A cap is wanted for the top of a small drone motor: it keeps the motor in its well during a crash and lets its heat out. The motor's axis is the datum, with z from the ground. The can is 8.5 mm across and ends at z 26, and it makes 1.3² × 0.45 = 0.8 W in hover. Two 0.7 mm leads leave its top end, turn over toward −x and run down beside the can in a way 4.4 mm wide that reaches 5.05 mm from the axis.

The deck round the well is at z 23 and 12 mm across. At y ±6 it has slots 3.4 mm wide, and behind each a ledge whose lower edge is at z 16.5 and whose face stands 6.1 mm from the axis. Propeller blades sweep above z 36. No screws, please: 400,000 a year are fitted by hand.

Fitting by hand without screws points to a snap cap, and the two ledges in the deck are there to catch it. It is moulded in ABS, 12 mm across to match the deck, with its top at z 30, well under the blades.

Two legs 3 mm wide hang down the slots, with barbs that catch at z 16.35. Each bends 0.4 mm going in over about 6.7 mm, a strain of 1.5 × 1.14 × 0.4 / 6.7² = 1.5 %, which ABS takes.

Two small ribs inside end 0.2 mm above the can. They hold the motor down in a crash but do not press on it in normal use. Above the can 2.8 mm stays free for the leads to turn, and a groove in the wall lets them down on the −x side.

Six slots 1.7 mm wide cut through top and side down to z 24.8, which is below the can's end, so air reaches the metal directly.

CAD program (CadQuery, mm):

```python
"""Crown cap."""

import math
import cadquery as cq

RIB_DRAFT = math.tan(math.radians(0.6))
LEAD_IN, SNAP_PLAY = 0.3, 0.15
PLINTH_TOP = 23
CAP_D, CAP_TOP, CAP_BEVEL, CAP_SLOTS, CAP_SLOT_W, CAP_SLOT_R, CAP_SLOT_Z = 12, 30, 1.1, 6, 1.7, 2.9, 24.8
CAP_WALL, CAP_LEG_W, CAP_CATCH, CAP_BARB = 1.2, 3, 16.5, 0.4
LEAD_WAY_R = 5.05
LEAD_WAY_W = 4.4
MOTOR_D = 8.5
MOTOR_L = 20
MOTOR_Z = 6


def rib(x0, y0, x1, y1, root, tip):
    """A rib or notch that has this size at its tip and grows toward its root."""
    length, width = x1 - x0, y1 - y0
    growth = 2 * RIB_DRAFT * abs(tip - root)
    return (
        cq.Workplane("XY", origin=((x0 + x1) / 2, (y0 + y1) / 2, tip))
        .rect(length, width)
        .workplane(offset=root - tip)
        .rect(length + growth, width + growth)
        .loft(ruled=True)
    )


def turned(*profile):
    """A solid of revolution about z through (radius, z), closed on the axis."""
    points = [(0, profile[0][1]), *profile, (0, profile[-1][1])]
    return cq.Workplane("XZ").polyline(points).close().revolve(360, (0, 0), (0, 1))


def cap_body(wall=0.0):
    r = CAP_D / 2 - wall
    return turned(
        (r, PLINTH_TOP),
        (r - 0.07, CAP_TOP - CAP_BEVEL - wall * 0.4),
        (r - 0.07 - CAP_BEVEL + wall * 0.6, CAP_TOP - wall),
    )


r, catch = CAP_D / 2, CAP_CATCH - SNAP_PLAY
cap = cap_body().cut(cap_body(CAP_WALL))

top = CAP_TOP - CAP_WALL
groove = turned(
    (LEAD_WAY_R + 0.2, PLINTH_TOP),
    (LEAD_WAY_R + 0.05, PLINTH_TOP + LEAD_IN),
    (LEAD_WAY_R, top - 1.2),
    (LEAD_WAY_R - 1, top - 0.1),
)
cap = cap.cut(groove.intersect(rib(-CAP_D, -LEAD_WAY_W / 2, 0, LEAD_WAY_W / 2, PLINTH_TOP, top)))  # for the motor's leads

profile = [
    (r - CAP_WALL - 0.03, PLINTH_TOP + 0.5),
    (r - CAP_WALL + 0.06, catch - 1.7),
    (r, catch - 1.7),
    (r + 0.1 + CAP_BARB, catch - 0.5),
    (r + 0.1 + CAP_BARB, catch),
    (r, catch),
    (r - 0.08, PLINTH_TOP + 0.5),
]
leg = (
    cq.Workplane("XZ")
    .polyline(profile)
    .close()
    .extrude(3, both=True)
    .intersect(rib(0, 0.1 - CAP_LEG_W / 2, 10, CAP_LEG_W / 2 - 0.1, PLINTH_TOP + 0.5, catch - 2))
)
stop = rib(MOTOR_D / 2 - 0.8, -CAP_WALL / 2, r - 0.8, CAP_WALL / 2, CAP_TOP - CAP_BEVEL + 0.3, MOTOR_Z + MOTOR_L + 0.2)  # keeps the motor down
for angle in (90, 270):
    cap = cap.union(leg.rotate((0, 0, 0), (0, 0, 1), angle))
    cap = cap.union(stop.rotate((0, 0, 0), (0, 0, 1), angle))

slot = rib(CAP_SLOT_R, -CAP_SLOT_W / 2, CAP_D, CAP_SLOT_W / 2, CAP_TOP + 1, CAP_SLOT_Z)
for k in range(CAP_SLOTS):
    cap = cap.cut(slot.rotate((0, 0, 0), (0, 0, 1), k * 360 / CAP_SLOTS))

result = cap
```
